When a telescoping rack rail is pulled to full length, something on the moving extension has to meet a fixed tab.

- Mounting: the extension's web, steel 1.2 mm thick, with a round hole, 4.1 mm across, centred 3 mm from the plane of the tab's end at full travel.
- Tab: 1.2 mm thick, edge on, centred on the hole's line of travel. Its free edge passes 0.8 mm from the web's face.
- On the tab's side, stay within 9 mm of the web. On the other side, a sliding rail leaves 4.7 mm.
- It is fitted from the tab's side, after the extension is in place.
- Load: 200 N along the travel.
- Dry indoor air; 50,000 a year.

The contact plane lies 3 mm from the hole's centre, so a round head 6 mm across meets the tab wherever it has turned. I make the head 3 mm high, which overlaps the tab by 2.2 mm.

The 200 N acts about 1.9 mm above the web. On a 4 mm tail that gives 200 × 1.9/6.3 = 60 MPa in bending, which is little for cold-headed C10C.

The tail goes through the web and is riveted over to 5.8 mm. It stands 1 mm proud there, well inside the room the sliding rail leaves. A turned part would do the same job, but at this number cold heading suits so plain a shape. Zinc plating protects it.

The part in CadQuery (millimetres):

```python
"""Stop stud."""

import cadquery as cq

T = 1.2  # sheet
STOP_D = 6
STOP_LENGTH = 3
STOP_TAIL = 4
STOP_HEAD = 5.8


def headed_end(d, across, height):
    return [(0, height), (across / 2 - 0.4, height), (across / 2, height - 0.4), (across / 2, 0), (d / 2, 0)]


def set_end(d, across, z):
    return [(d / 2, z), (across / 2, z), (across / 2, z - 0.5), (d / 2, z - 1), (0, z - 1)]


profile = headed_end(STOP_TAIL, STOP_D, STOP_LENGTH) + set_end(STOP_TAIL, STOP_HEAD, -T)

result = cq.Workplane("XZ").polyline(profile).close().revolve(360, (0, 0, 0), (0, 1, 0))
```
